- Sits on an air piston between piston and rod; holds a sensor magnet and a stop bumper.
- Datum: the rod's shoulder, flat from 8 to 11.1 mm across; Z up, toward the rod.
- A 7.95 mm spigot passes down through the part.
- The piston's hub, 17.8 mm across and open to 10.9 mm in the middle, presses from below at Z −2.5. The clamping force is about 4 kN.
- Rubber ring magnet 28 x 18 x 4 mm round the hub, which is 3.9 mm high. The magnet must not rattle.
- Bumper ring above: 20 mm across, 2.5 mm thick, with a bead 21.2 mm across and 0.7 mm high at its foot. It rests at Z 0 and its top must stand free by 1 mm. It takes 563 N.
- All this slides in a 32 mm bore.
- The magnet's field must reach switches outside the cylinder.
- 3,000 a year.

This ring must not draw the magnet's field away from the switches, so steel is out. It is turned from 6061-T6, with a pocket on one side and a seat on the other.

The web between rod and hub is 2.5 mm thick. Around its chamfered 8 mm bore the shoulder presses with 4,000 / 39 mm², about 100 MPa, which 6061-T6 bears. The hub is open beneath nearly all of the shoulder, so the web also carries the force outward in shear: 4,000 / (π x 11 x 2.5), about 46 MPa, which it bears too.

The bumper's pocket is 20.2 mm wide and 1.5 mm deep, with a 21.4 mm undercut 0.8 mm high for the bead. The bumper snaps in and stands 1 mm proud.

Underneath, a skirt 1 mm deep with a 28.2 mm bore fits over the magnet and keeps the two in line. The web meets the hub 3.9 mm above the magnet's seat, so the 4 mm magnet is squeezed by 0.1 mm and cannot rattle.

The outside is 30 mm, 1 mm clear of the bore all round.

The part in build123d (millimetres):

```python
"""Magnet retainer. Here z = 0 is the web's underside, 2.5 mm below the rod's shoulder."""

from build123d import *

EDGE = 0.3  # broken edges
BUMPER_D = 20
BEAD_D = 21.2
POCKET_D, POCKET_DEPTH = BUMPER_D + 0.2, 1.5
UNDERCUT_D, UNDERCUT_W = BEAD_D + 0.2, 0.8  # takes the bead
RETAINER_D, RETAINER_T = 30, 4
MAGNET_D = 28
SKIRT_BORE, SKIRT_H = MAGNET_D + 0.2, 1  # centres the magnet; the rod's spigot centres the retainer
SOCKET_D = 8
UP = (Align.CENTER, Align.CENTER, Align.MIN)
DOWN = (Align.CENTER, Align.CENTER, Align.MAX)


def face_at(point, normal):
    return Plane(origin=point, z_dir=normal)


def bumper_pocket():
    """Down from z = 0: lead-in, lip and undercut."""
    with BuildPart(mode=Mode.PRIVATE) as pocket:
        with BuildSketch(Plane.XZ):
            r, lip = POCKET_D / 2, UNDERCUT_W - POCKET_DEPTH
            Polygon((0, 0), (0, -POCKET_DEPTH), (UNDERCUT_D / 2, -POCKET_DEPTH), (UNDERCUT_D / 2, lip), (r, lip), (r, -EDGE), (r + EDGE, 0), align=None)
        revolve(axis=Axis.Z)
    return pocket.part


with BuildPart() as retainer:
    with Locations((0, 0, -SKIRT_H)):
        Cylinder(RETAINER_D / 2, SKIRT_H + RETAINER_T, align=UP)
    chamfer(retainer.edges().sort_by(Axis.Z)[-1], EDGE)
    with Locations((0, 0, RETAINER_T)):
        add(bumper_pocket(), mode=Mode.SUBTRACT)

    # Seat of the magnet, and bore for the rod's spigot
    with Locations(face_at((0, 0, -SKIRT_H), (0, 0, -1))):
        CounterBoreHole(SOCKET_D / 2, SKIRT_BORE / 2, SKIRT_H)
    for z, way, d in ((-SKIRT_H, -1, SKIRT_BORE), (0, -1, SOCKET_D), (RETAINER_T - POCKET_DEPTH, 1, SOCKET_D)):
        with Locations(face_at((0, 0, z), (0, 0, way))):
            Cone(d / 2, d / 2 + EDGE, EDGE, align=DOWN, mode=Mode.SUBTRACT)

result = retainer.part
```
